Design the face gear that turns the driven axle of a small floor toy. The datum is the point where the upright drive shaft's axis crosses the level axle; x runs along the axle.

The shaft carries a 10-tooth pinion, module 0.5, 20°, shifted by 0.2 module. It is 6.05 mm across its tips and spans heights of 3.6 to 7.6 mm above the axle's centre. The axle must turn at half the pinion's speed, with the mesh on the +x side.

The axle is 2 mm steel, knurled here, with a fixed 3 mm collar whose near face is at x = 7.2. The floor is 9 mm below the axle's centre, and the housing needs 2.5 mm of that for its own wall and clearances.

In use the axle needs 6 mN m. A child who holds the wheel can bring it to 66 mN m until a fuse trips. Greased, some dust, 100,000 a year.

Half speed asks for 20 teeth. They stand in a band from 4.75 to 6.1 mm radius, inside the pinion's height, and each is shaped as the rack that rolls with this pinion at its radius. The disc behind them is 12.5 mm across and 1.2 mm thick. It reaches 6.25 mm below the axle's centre, within the 6.5 mm that the housing leaves.

The tooth roots lie at x = 3.12, which clears the pinion's tips by about 0.1 mm. From the disc a 4.6 mm hub runs out to the collar at x = 7.2. The pinion pushes the gear away from itself, straight onto that collar, so the mesh can't open and the press fit needn't hold it. A short hub on the toothed side lengthens the grip to 6.1 mm; it passes 1.3 mm under the pinion.

A held wheel puts 66/5 = 13 N on one tooth. Its root is 1.24 mm thick on average, 1.35 mm long and 0.92 mm below the tip, so it sees about 35 MPa, which moulded acetal bears.

The part in CadQuery (millimetres):

```python
"""Axle crown. Its z axis is the axle's, pointing toward -x; z = 0 is the root of the teeth, at x = 3.12 from the drive shaft's axis."""

import math
import cadquery as cq

KNURL_TIGHT = 0.03
MODULE, PRESSURE_ANGLE, BACKLASH = 0.5, 20, 0.06
TURRET_TEETH = 10
AXLE_TEETH = 20
SHAFT_D = 2
AXLE_COLLAR_LONG = 1.6
AXLE_SEAT_X = 8
MESH_SET = 0.08  # each pair stands closer by this, for the play of its seats
CROWN_DISC = 1.2
AXLE_CROWN_ROOT = 3.2
CROWN_RIM, AXLE_CROWN_X = 1.25, AXLE_CROWN_ROOT - MESH_SET  # beyond the pitch circle; its place on the axle


def involute(angle):
    return math.tan(angle) - angle


def tooth_angle(teeth, module, shift, radius, backlash=BACKLASH):
    """Half the angle that a tooth spans at a radius."""
    pitch, pressure = module * teeth / 2, math.radians(PRESSURE_ANGLE)
    thick = module * (math.pi / 2 + 2 * shift * math.tan(pressure)) - backlash
    return thick / (2 * pitch) + involute(pressure) - involute(math.acos(min(pitch * math.cos(pressure) / radius, 1)))


def face_teeth(count, sections):
    """Teeth that stand on z = 0: radius, half width at the root, half width at the tip and height, for both ends."""
    wires = [
        cq.Wire.makePolygon(
            [cq.Vector(*p) for p in [(r, -root, -0.1), (r, root, -0.1), (r, root, 0), (r, tip, high), (r, -tip, high), (r, -root, 0)]],
            close=True,
        )
        for r, root, tip, high in sections
    ]
    tooth = cq.Workplane(obj=cq.Solid.makeLoft(wires, True))
    return [tooth.rotate((0, 0, 0), (0, 0, 1), 360 * k / count) for k in range(count)]


def crown_teeth(teeth, pinion, shift, root):
    """Each section of a crown tooth is the rack that rolls with the pinion at that radius."""
    sections, high = [], 1.85 * MODULE
    for radius in (MODULE * teeth / 2 - 0.25, MODULE * teeth / 2 + 1.1):
        rolling = radius * pinion / teeth
        lean = math.tan(math.acos(MODULE * pinion / 2 * math.cos(math.radians(PRESSURE_ANGLE)) / rolling))
        half = rolling * (math.pi / pinion - tooth_angle(pinion, MODULE, shift, rolling, 0)) - BACKLASH
        sections.append((radius, half + (root - rolling) * lean, half + (root - high - rolling) * lean, high))
    return face_teeth(teeth, sections)


def shaft_bore(z0, z1, fit=-KNURL_TIGHT, d=SHAFT_D):
    """A bore for a shaft, with a lead-in at each end."""
    radius = (d + fit) / 2
    return (
        cq.Workplane("XZ")
        .polyline([(0, z0), (radius + 0.2, z0), (radius, z0 + 0.3), (radius, z1 - 0.3), (radius + 0.2, z1), (0, z1)])
        .close()
        .revolve(360, (0, 0, 0), (0, 1, 0))
    )


hub = AXLE_SEAT_X - AXLE_COLLAR_LONG / 2 - AXLE_CROWN_X
gear = (
    cq.Workplane("XY")
    .circle(MODULE * AXLE_TEETH / 2 + CROWN_RIM)
    .extrude(-CROWN_DISC)
    .union(cq.Workplane("XY", origin=(0, 0, -hub)).circle(2.3).extrude(hub + 2))
)
for tooth in crown_teeth(AXLE_TEETH, TURRET_TEETH, 0.2, AXLE_CROWN_ROOT):
    gear = gear.union(tooth)

result = gear.cut(shaft_bore(-hub, 2))
```
